- Rows of four lying bottles, 1.65 kg each and 88 mm across, leave a feeder and must roll by themselves onto a slat conveyor.
- Datum: the deck's top face, and its end at the feeder.
- The feeder hands over about 70 above the deck, at the deck's end.
- The slats' tops run 35 above the deck. They turn down round a shaft 270 in from the end, where gaps open and close; fingers and bottles must be kept off that place. Turning, their corners rise to 41.
- Side guides of 3 mm sheet stand left and right. Their top lips, 44 above the deck, reach 42 inward and leave 1,208 between them. The deck's last 55 mm is a fixed plate, 3 thick and held only at its two ends, left and right.
- Load: up to four rows at once. It must not touch the slats.
- Wet, with glass rolling over it all day. Six a year.

Bottles need only a slight fall: 3 degrees over 374 mm takes them from 63 above the deck to 44. The nose ends 380 in from the deck's end, 110 before the shaft, so the whole turn of the slats lies under the sheet.

Thickness comes from sag. The nose's underside is at 38, only 3 mm over the slats. Sixteen bottles and the sheet itself weigh about 470 N. The thin end plate would twist under the leg, so the ramp can't count as a cantilever: its nose hangs on the side guides. Taken as a plate hinged at the leg and at both sides, and free at the nose, 6 mm sheet sags about 2 mm in the middle of the nose, which leaves 1 mm. In 3 mm it would sag about 12 mm and drag on the slats.

So it is one piece of 6 mm stainless 304, laser cut and folded once, with a welded wedge on each side: a slope, and a leg 63 high that stands on the deck's end plate. The slope is as wide as the gap between the guides, 1,208, and the ramp is welded to them and to the plate. By themselves the slope's edges meet the guides' lips only over the first 115 mm from the nose. Behind that the slope rises clear of them and would leave a slot on each side, up to 13 mm high, that lets fingertips and splinters in toward the slats. So each side has a wedge of 3 mm stainless, 374 long, rising from nothing to 19 and rounded like the crest, which stands on the lip against the slope's edge and is welded to both. Under each lip, beside the leg, a hole 39 wide and 41 high would be open as well, and fingers put in from the feeder's end could reach the turning slats about 180 mm behind it. An ear on each end of the leg, 38 wide and 40 high and cut from the same sheet, fills it. The 1 mm left round the ear lets it slip under the lip, and is closed by its weld to the guide. The ears can't pass the lips from above, so the ramp slides in from the feeder's end before it is welded. The fold's 12 mm inside radius gives a round crest for the bottles to roll over. There are no holes or screws to catch glass.

CAD program (build123d, mm):

```python
"""Infeed ramp. z = 0 is the deck's top face; the deck's end at the feeder lies at x = 2320."""

import math
from functools import cache
from build123d import *

DECK_Z = 1300
GUIDE_Y = 646
GUIDE_W = 42
GUIDE_H, GUIDE_T = 44, 3
WEDGE_T, EAR_PLAY = 3, 1
RAMP_X, RAMP_NOSE_Z, RAMP_SLOPE, RAMP_T = (1940, 2314), 1338, 3, 6


def outline(*points):
    """A sketch through corner points, given either way round."""
    turn = sum(a[0] * b[1] - a[1] * b[0] for a, b in zip(points, points[1:] + points[:1]))
    with BuildSketch(mode=Mode.PRIVATE) as sketch:
        Polygon(*(points if turn > 0 else points[::-1]), align=None)
    return sketch.sketch


def folded(points, t, radius):
    """The section of a bent sheet. One face runs through the points, and the metal lies to the left of it."""
    face = [Vector(p) for p in points]
    ways = [(b - a).normalized() for a, b in zip(face, face[1:])]
    lefts = [Vector(-w.Y, w.X) for w in ways]
    back = [p + (a + b) * (t / (1 + a.dot(b))) for p, a, b in zip(face, lefts[:1] + lefts, lefts + lefts[-1:])]
    with BuildSketch(mode=Mode.PRIVATE) as section:
        add(outline(*[(p.X, p.Y) for p in face + back[::-1]]))
        for k in range(1, len(face) - 1):
            outer, inner = (face[k], back[k]) if ways[k - 1].cross(ways[k]).Z > 0 else (back[k], face[k])
            fillet(section.vertices().sort_by_distance(inner)[0], radius)
            fillet(section.vertices().sort_by_distance(outer)[0], radius + t)
    return section.sketch


@cache
def make_infeed_ramp():  # files of bottles from the line roll down it into the pockets; it also covers the slats where they close up
    nose = RAMP_NOSE_Z + RAMP_T - DECK_Z
    crest = nose + (RAMP_X[1] - RAMP_X[0]) * math.tan(math.radians(RAMP_SLOPE))
    with BuildPart() as ramp:
        extrude(Plane.XZ * folded([(RAMP_X[1], 0), (RAMP_X[1], crest), (RAMP_X[0], nose)], RAMP_T, 2 * RAMP_T), GUIDE_Y - GUIDE_W, both=True)
        # The leg's ears shut the holes under the guides' lips; their corners are cut to clear the guides' bends
        wide, high = GUIDE_Y - GUIDE_T - EAR_PLAY, GUIDE_H - GUIDE_T - EAR_PLAY
        foot = outline((-wide, 0), (wide, 0), (wide, high - 2), (wide - 2, high), (2 - wide, high), (-wide, high - 2))
        extrude(Plane.YZ.offset(RAMP_X[1] - RAMP_T) * foot, RAMP_T)
        with BuildSketch(mode=Mode.PRIVATE) as wedge:  # stands on a lip and shuts the slot under the slope's edge
            add(outline((RAMP_X[0], GUIDE_H), (RAMP_X[1], GUIDE_H), (RAMP_X[1], crest)))
            fillet(wedge.vertices().sort_by(Axis.Y)[-1], 3 * RAMP_T)
        for start in (GUIDE_Y - GUIDE_W, GUIDE_W - GUIDE_Y - WEDGE_T):
            extrude(Plane.XZ.offset(start) * wedge.sketch, WEDGE_T)
    return ramp.part


result = make_infeed_ramp()
```
